Two small gearmotors turn and tilt the camera of a pipe inspection robot. Each needs the same pinion on its shaft.

- The driven gears have module 0.5 and are 4 mm wide. The roll gear has 54 teeth and the tilt gear 66. Motor positions will be set to suit the pinion.
- Each motor gives 0.2 N m, and its clutch slips at 0.3 N m. At least 0.5 N m is needed at each camera axis, with 90% efficiency in the mesh.
- The motor's shaft is 3 mm across, with a flat 1 mm from its centre. It ends 9.5 mm from the motor's face, and the motor's mounting web takes up 2.5 mm of that.
- It runs in a dry, gas-filled housing, seldom opened.
- 240 a year, two in each robot.

Torque sets the upper limit on teeth. The roll axis needs a ratio of 0.5 / (0.2 × 0.9) = 2.8, so its 54-tooth gear allows 19 teeth at most. Below 17, a standard 20 degree tooth is undercut. I take 18, which gives 3:1 for roll and 3.67:1 for tilt.

When the clutch slips, the tooth force is 0.3 / 0.0045 = 67 N. Over the gear's 4 mm width that bends the tooth with roughly 110 MPa. Stainless steel 304 yields at about 205 MPa, so it needs no hardening.

The pinion is 5 mm wide, 1 mm more than the gears, so a small error in the motor's position along its shaft doesn't narrow the contact. A D-shaped bore carries the torque on the shaft's flat and leaves about 2.4 mm of metal under the teeth, with no room lost to a set screw or hub. The flat doesn't stop the pinion from creeping along the shaft, so it is fixed there with retaining compound, flush with the shaft's end. The blank is turned, the teeth hobbed and the bore broached.

CAD program (CadQuery, mm):

```python
"""Head pinion."""

from math import acos, cos, degrees, pi, radians, sin, sqrt, tan
import cadquery as cq

HEAD_M = 0.5
HEAD_PINION_TEETH = 18
HEAD_PINION_W = 5
HEAD_SHAFT = (3, 1)


def polar(r, angle):
    return (r * cos(radians(angle)), r * sin(radians(angle)))


def d_shaft(d, flat):
    h = sqrt((d / 2) ** 2 - flat**2)
    return cq.Workplane("XY").moveTo(flat, h).threePointArc((-d / 2, 0), (flat, -h)).close()


def flank(module, teeth, backlash):
    """A 20 degree involute flank: (radius, degrees from the tooth's middle) at root, foot, middle and tip."""
    pitch, pressure = module * teeth / 2, radians(20)
    base, root, tip = pitch * cos(pressure), pitch - 1.25 * module, pitch + module
    involute = lambda a: tan(a) - a
    half = lambda r: degrees((pi * module / 2 - backlash) / (2 * pitch) + involute(pressure) - involute(acos(min(base / r, 1))))
    foot = max(base, pitch - 0.9 * module)
    return [(root, half(foot) + degrees(0.15 * module / root)), *[(r, half(r)) for r in (foot, (foot + tip) / 2, tip)]]


def backlash_of(module):
    return max(0.08 * module, 0.06)


def toothed(module, teeth):
    """Outline of a spur gear, with a tooth on +x."""
    side, step = flank(module, teeth, backlash_of(module)), 360 / teeth
    profile = cq.Workplane("XY")
    for k in range(teeth):
        rise, fall = [polar(r, k * step - a) for r, a in side], [polar(r, k * step + a) for r, a in side[::-1]]
        profile = profile.lineTo(*rise[0]) if k else profile.moveTo(*rise[0])
        profile = (
            profile.lineTo(*rise[1])
            .threePointArc(rise[2], rise[3])
            .threePointArc(polar(side[-1][0], k * step), fall[0])
            .threePointArc(fall[1], fall[2])
            .lineTo(*fall[3])
        )
    return profile.close()


def make_head_pinion():
    bore = d_shaft(*HEAD_SHAFT).extrude(HEAD_PINION_W)
    return toothed(HEAD_M, HEAD_PINION_TEETH).extrude(HEAD_PINION_W).cut(bore)


result = make_head_pinion()
```
